Two bent sheet-steel cheeks, each 3 mm thick, carry the shaft bearings of a camera's tilt drive, and three spacers between them must keep those bearings in line whatever the bends do. The cheeks' inner faces belong 96 mm apart, and each has a reamed 8 mm hole for each spacer, opposite its twin. The belt between the shafts pulls with up to 200 N when the drive is overloaded. One cheek must come off from outside with hand tools, and washers 12 mm across and 1 mm thick are to hand. The frame stays dry under a cover. With three to a robot, 300 are needed a year.

Two things matter: the distance between the cheeks, and where each end sits. A turned pin with a shoulder and a spigot at each end sets both. It is made from bright 12 mm bar in 6061-T6, and a stop in the collet fixes the 96 mm between shoulders, so all three come out alike.

The spigots are 7.98 mm, which leaves 0.02 mm in the reamed holes. They place the cheeks against the belt's pull, so the screws only have to clamp. Each is 2.6 mm long, 0.4 mm less than the cheek is thick. The washer therefore presses the sheet against the shoulder and doesn't bottom on the spigot.

An M4 thread, 10 mm deep, in each end takes a screw from outside, so one cheek can be taken off while the spacers stay on the other. A small lead-in on each spigot helps to find three holes at once. Under a dry cover the aluminium stays bare.

CAD program (FreeCAD, mm):

```python
"""Cheek spacer."""

import FreeCAD as App
import Part
from FreeCAD import Vector

HOME = App.Placement()
FLIP = App.Placement(Vector(0, 0, 0), App.Rotation(Vector(1, 0, 0), 180))
PITCH = {3: 0.5, 4: 0.7, 5: 0.8, 6: 1, 8: 1.25}


def moved(places, z):
    return [at * App.Placement(Vector(0, 0, z), App.Rotation()) for at in places]


def turned(profile):
    """A solid of revolution about z from corners (diameter, z)."""
    points = [Vector(d / 2, 0, z) for d, z in profile]
    face = Part.Face(Part.makePolygon(points + points[:1]))
    return face.revolve(Vector(0, 0, 0), Vector(0, 0, 1), 360)


def drill(piece, places, diameter, depth):
    """Holes into the piece, down each place's z."""
    for place in places:
        hole = Part.makeCylinder(diameter / 2, depth, Vector(0, 0, -depth))
        piece = piece.cut(hole.transformed(place.toMatrix()))
    return piece


def tap(piece, places, thread, depth):
    """Blind threads, drilled three pitches deeper."""
    piece = drill(piece, places, thread, depth)
    return drill(piece, places, thread - PITCH[thread], depth + 3 * PITCH[thread])


STEEL = 3
CHEEK_Y = 48
CHEEK_SPACER_D = 12
CHEEK_SPIGOT = (8, STEEL - 0.4)
CHEEK_SPACER = [
    (CHEEK_SPIGOT[0] - 0.8, CHEEK_Y + CHEEK_SPIGOT[1]),
    (CHEEK_SPIGOT[0] - 0.02, CHEEK_Y + CHEEK_SPIGOT[1] - 0.4),
    (CHEEK_SPIGOT[0] - 0.02, CHEEK_Y),
    (CHEEK_SPACER_D, CHEEK_Y),
]
SPACER_THREADS = moved([HOME, FLIP], CHEEK_SPACER[0][1])


def make_cheek_spacer():
    half = [(0, CHEEK_SPACER[0][1]), *CHEEK_SPACER]
    part = turned([*((d, -z) for d, z in half), *reversed(half)])
    return tap(part, SPACER_THREADS, 4, 10)


result = make_cheek_spacer()
Part.show(result)
```
